- Closes a bay at the left rear of a tracked carrier's deck, and holds two electrical fittings.
- The bay is 320 mm long and 120 mm wide between welded steel tubes, whose tops it must meet flush. Datum: the bay's rear inboard corner.
- A whip aerial with an M12 stud: 20 mm collar on top, nut 17 mm across flats below.
- A charging socket with an M20 neck: 28 mm collar on top, nut 26 mm across flats below.
- Both can stand anywhere in the bay. The cargo starts 45 mm in front of it.
- Load: one foot of a man stepping up, 1 kN.
- Rain, mud and grit. 200 a year.

This plate is stepped on, so the load decides its thickness. Taken as a strip 120 mm wide across the 120 mm bay, 1 kN gives 30 N m on 180 mm³, or 167 MPa in 3 mm steel. S355 carries that without a rib.

The outline fills the bay, with 2 mm corners, and is welded in flush. A laser-cut blank needs nothing more than coating.

Both holes lie 25 mm from the inboard edge, at 260 mm for the socket and 300 mm for the aerial. The corners of the socket's nut reach 15 mm, so it still turns 10 mm clear of the tube. The collars are 16 mm apart. The holes are 0.4 mm over the thread sizes, 20.4 and 12.4 mm.

The model, in build123d:

```python
"""Left panel. The origin is the middle of its underside, x forward, y outboard, z up; the bay's rear inboard corner is at x -160, y -60.
The places in the constants are measured from the carrier's rear face and centre line."""

from build123d import *

LENGTH = 1250
WIDTH = 800
TUBE = 40
RAIL_H = 80
INNER = WIDTH / 2 - TUBE  # half the width between the side rails
CROSS_X = (400, 980)
STRINGER_Y = 220
BAYS = ((TUBE, CROSS_X[0] - RAIL_H / 2), (CROSS_X[0] + RAIL_H / 2, CROSS_X[1] - RAIL_H / 2), (CROSS_X[1] + RAIL_H / 2, LENGTH - TUBE))
BAY_X = [(a + b) / 2 for a, b in BAYS]
BAY_L = [b - a for a, b in BAYS]
SIDE_BAY_W = INNER - STRINGER_Y - TUBE / 2
SIDE_BAY_Y = INNER - SIDE_BAY_W / 2
PANEL = 3
AERIAL_BASE = (340, 265)
AERIAL_THREAD = 12
CHARGE_AT, CHARGE_THREAD = (300, 265), 20


def side_panel():
    with BuildPart() as panel:
        with BuildSketch():
            RectangleRounded(BAY_L[0], SIDE_BAY_W, 2)
        extrude(amount=PANEL)
    return panel.part


with BuildPart() as panel:
    add(side_panel())
    for (x, y), d in ((AERIAL_BASE, AERIAL_THREAD), (CHARGE_AT, CHARGE_THREAD)):
        with Locations((x - BAY_X[0], y - SIDE_BAY_Y)):
            Hole(d / 2 + 0.2)

result = panel.part
```
